This is the main pivot of a crimper's jaw. From front to rear it passes through:

- a tie bar, 6.35 mm
- a jaw plate, 4.76 mm
- a loose sleeve, 10.2 mm
- a second jaw plate, 4.76 mm
- a second tie bar, 6.35 mm

That makes 32.42 mm, all with 14.00 mm bores. Plate and bar are used as rolled, so the stack varies by 0.33 mm either way. The jaw swings 14° at every crimp and must never bind, yet nothing may work loose.

At full load the tie bars pull one way with 27.1 kN each, and the plates pull the other way with 27.1 kN each. The joint is greased. During assembly the bolt stands on its head while the layers are lowered over it. There are two in each tool, so 10,000 a year.

A nut clamped on the stack would lock the jaw, so the bolt has a shoulder. Its plain shank is 32.92 mm long, 0.5 mm more than the stack. An M10 lock nut is torqued on a washer against the shoulder, and the joint keeps 0.17 to 0.83 mm of end play over the stack's scatter.

The shank is ground to 13.94 mm, for 0.06 mm of play. Tie bar and plate pull about 5.8 mm apart, so it bends to 27,100 × 5.8/266 = 590 MPa. That calls for boron steel 23MnB4, hardened. At this volume it is cold headed with a rolled thread, then ground and blackened.

The thread carries no crimp load. Its 16 mm takes the 2 mm washer and an 11.4 mm nut. A 0.8 mm cone at the shank's end leads each layer on. The hexagon head, 21 mm across flats, covers the bore and is the foot during assembly.

CAD program (FreeCAD, mm):

```python
"""Fulcrum bolt."""

import FreeCAD as App
import Part
from FreeCAD import Vector
from math import radians, sqrt, tan

FULCRUM_D = 14
PLAY = 0.06  # of each ground fit
FLOAT = 0.2  # side play of what turns between the plates
LEAD, LEAD_ANGLE = 0.8, 30  # the cone that leads each ground shank into its bores
LEAD_STEP = LEAD * tan(radians(LEAD_ANGLE))
WHEEL_T = 10
PLATE_T = 4.76
TIE_T = 6.35
GAP = WHEEL_T + FLOAT
JAW_FACE = GAP / 2 + PLATE_T
FULCRUM_PLAY = 0.5  # the shank is this much longer than its stack, which has four thicknesses of plate as rolled
TIE_FACE = JAW_FACE + FULCRUM_PLAY / 2 + TIE_T
M10 = (10, 1.5, 16)
BOLT_POINT = 1
FULCRUM_BOLT = (FULCRUM_D - PLAY, 2 * TIE_FACE, 21, 8.8, M10)


def ground_shank(d, length):
    """Hangs from z = 0, and ends in its lead-in."""
    lead_in = Part.makeCone(d / 2 - LEAD_STEP, d / 2, LEAD, Vector(0, 0, -length))
    return Part.makeCylinder(d / 2, length - LEAD, Vector(0, 0, LEAD - length)).fuse(lead_in)


def bolt_bevel(across_flats):
    return across_flats * (1 / sqrt(3) - 1 / 2) * tan(radians(30))


def hexagon_head(across_flats, height):
    flat, corner, bevel = across_flats / 2, across_flats / sqrt(3), bolt_bevel(across_flats)
    envelope = Part.makeCylinder(corner + 0.1, height - bevel).fuse(
        Part.makeCone(corner + 0.1, flat - 0.1, bevel, Vector(0, 0, height - bevel))
    )
    corners = [
        Vector(corner, 0, 0),
        Vector(corner / 2, flat, 0),
        Vector(-corner / 2, flat, 0),
        Vector(-corner, 0, 0),
        Vector(-corner / 2, -flat, 0),
        Vector(corner / 2, -flat, 0),
    ]
    hexagon = Part.Face(Part.makePolygon(corners + corners[:1]))
    return hexagon.extrude(Vector(0, 0, height)).common(envelope)


def threaded_shank(d, length, thread):
    """The joint bears on the plain shank; the thread only carries the lock nut."""
    radius, end = thread[0] / 2, -length - thread[2]
    point = Part.makeCone(radius - BOLT_POINT, radius, BOLT_POINT, Vector(0, 0, end))
    stem = Part.makeCylinder(radius, thread[2] - BOLT_POINT, Vector(0, 0, end + BOLT_POINT))
    return stem.multiFuse([point, ground_shank(d, length)])


def make_pivot_bolt(d, length, across_flats, height, thread):
    return threaded_shank(d, length, thread).fuse(hexagon_head(across_flats, height)).removeSplitter()


result = make_pivot_bolt(*FULCRUM_BOLT)
Part.show(result)
```
